One of two supports for a hand-tilted chuck head on a laser marking table. It carries one end of the head and limits the tilt; the lock is on the other side. Positions count from the pivot axis.

- Journal: 24.95 mm, 13.1 mm long. The head's end face, 90 mm across, turns 0.1 mm from this part.
- A 6 mm pin stands 4 mm out of that face, 34 straight below the axis when level. It must be stopped at 15 degrees chuck-up (pin moving forward) and 5 degrees chuck-down.
- An M5 × 10 soft-tipped screw must press on the same face, 34 above the axis, adjustable from outside.
- Base: a groove 13.1 wide, floor 50.5 below the axis, from 45 in front to 62 behind. M6 screws rise 13.7 mm out of it, 19.5 in front and 36.5 behind. A 4 mm dowel stands 6 mm up, 8.5 behind.
- Worst load: 40 N m against the stop.
- Dust present. Quantity 600 a year.

Everything here is holes and one groove in a plate, so it is milled from 15 mm 6061-T6 plate. Both faces are milled to bring it to 13 mm, because rolled plate can vary by more than the 0.1 mm play in the base's groove. The head moves rarely and slowly, and a plain 25 mm bore is enough. It is greased, which helps to keep an aluminium journal from galling.

The stop is an arc groove in the inner face, 6.6 mm wide on a 34 mm radius. Its ends are set so that the pin touches at 15 and 5 degrees. At 40 N m the pin pushes with 40 / 0.034 = 1.2 kN over 6 × 3.3 mm, its chamfered tip left out, or 60 MPa. The groove is 4.5 deep, so the pin does not touch its floor, and 8.5 mm of plate remains behind it.

The M5 thread goes right through, so the screw is set from outside. The foot has two M6 threads 16 mm deep, with 3.5 mm of metal on each side, and a 4.02 mm hole that slides over the dowel. The top is rounded to 45 mm radius, with a shoulder behind it 13 above the axis.

The model, in CadQuery:

```python
"""Plain upright, lying on its inner face (z = 0). The pivot axis is z; x points to the rear, y up and z outward from the head."""

import math
import cadquery as cq

EDGE = 0.5  # chamfer of outside edges, and lead-in of bores and shaft ends
PITCH = {3: 0.5, 4: 0.7, 5: 0.8, 6: 1, 8: 1.25}  # ISO coarse threads
AXIS_HEIGHT = 57
BASE_T = 8
BASE_REAR = 62  # behind the pivot; the front edge lies one drum radius before it
GROOVE_DEPTH = 1.5  # the uprights stand in grooves
FOOT_SCREW_PITCH = 56
FOOT_THREAD = 16
DOWEL_D = 4  # lines up the two pivot bores
DOWEL_FIT = 0.02  # reamed so much under where a pin is pressed in, and over where it slides
DOWEL_DEPTH = 9
DRUM_R = 45
UPRIGHT_T = 13
SHOULDER_H = 13  # above the pivot
SHOULDER_R = 3.5
JOURNAL_D = 25
TILT_RANGE = [-5, 15]  # chuck-up is positive; at the stops, the widest jaws clear the table by 2, and the motor at the head's rear by 1
STOP_AT = 34  # under the pivot: a pin in the drum runs in an arc groove of the plain upright
STOP_D = 6
STOP_GROOVE_W, STOP_GROOVE_DEPTH = 6.6, 4.5
DRAG_AT = 34  # above the pivot
BASE_L = DRUM_R + BASE_REAR
BASE_MIDDLE = BASE_REAR - BASE_L / 2
FOOT_Z = BASE_T - GROOVE_DEPTH
FOOT = FOOT_Z - AXIS_HEIGHT
FOOT_SCREWS = (BASE_MIDDLE - FOOT_SCREW_PITCH / 2, BASE_MIDDLE + FOOT_SCREW_PITCH / 2)
STOP_ANGLES = [270 - tilt + way * math.degrees((STOP_GROOVE_W - STOP_D) / 2 / STOP_AT) for tilt, way in zip(TILT_RANGE, (-1, 1))]  # centres of the groove's ends


def drill_depth(size, thread):
    """A blind tapped hole is drilled three pitches past its thread."""
    return thread + 3 * PITCH[size]


def polar(r, angle):
    """A point about the pivot."""
    return (r * math.cos(math.radians(angle)), r * math.sin(math.radians(angle)))


def upright_outline():
    """The upright's outline about the pivot; x points to the rear."""
    # centre of the fillet between the drum's circle and the shoulder
    fillet_y = SHOULDER_H + SHOULDER_R
    fillet_x = math.sqrt((DRUM_R + SHOULDER_R) ** 2 - fillet_y**2)
    on_drum = DRUM_R / (DRUM_R + SHOULDER_R)
    return (
        cq.Workplane("XY")
        .moveTo(-DRUM_R, FOOT)
        .lineTo(BASE_REAR, FOOT)
        .lineTo(BASE_REAR, SHOULDER_H)
        .lineTo(fillet_x, SHOULDER_H)
        .tangentArcPoint((fillet_x * on_drum, fillet_y * on_drum), relative=False)
        .threePointArc((0, DRUM_R), (-DRUM_R, 0))
        .close()
    )


def stop_groove():
    """The arc groove for the stop pin, in the inner face."""
    end, start = STOP_ANGLES
    middle = (start + end) / 2
    inner, outer = STOP_AT - STOP_GROOVE_W / 2, STOP_AT + STOP_GROOVE_W / 2
    return (
        cq.Workplane("XY")
        .moveTo(*polar(outer, start))
        .threePointArc(polar(outer, middle), polar(outer, end))
        .tangentArcPoint(polar(inner, end), relative=False)
        .threePointArc(polar(inner, middle), polar(inner, start))
        .tangentArcPoint(polar(outer, start), relative=False)
        .close()
        .extrude(STOP_GROOVE_DEPTH)
    )


upright = upright_outline().extrude(UPRIGHT_T).faces("|Z").edges().chamfer(EDGE)

# pivot bore
upright = (
    upright.copyWorkplane(cq.Workplane("XY", origin=(0, 0, UPRIGHT_T)))
    .hole(JOURNAL_D, UPRIGHT_T)
    .edges("%CIRCLE")
    .filter(lambda e: abs(e.radius() - JOURNAL_D / 2) < 1e-4)
    .chamfer(EDGE)
)

# foot holes
foot = cq.Workplane("XZ", origin=(0, FOOT, UPRIGHT_T / 2))
screws = [(at, 0) for at in FOOT_SCREWS]
upright = upright.copyWorkplane(foot).pushPoints(screws).hole(6, FOOT_THREAD)
upright = upright.copyWorkplane(foot).pushPoints(screws).hole(6 - PITCH[6], drill_depth(6, FOOT_THREAD))
upright = upright.copyWorkplane(foot).pushPoints([(BASE_MIDDLE, 0)]).hole(DOWEL_D + DOWEL_FIT, DOWEL_DEPTH)

# drag screw hole
upright = (
    upright.copyWorkplane(cq.Workplane("XY", origin=(0, DRAG_AT, UPRIGHT_T)))
    .pushPoints([(0, 0)])
    .cskHole(5, 5 + 2 * EDGE, 90)
)

result = upright.cut(stop_groove())
```
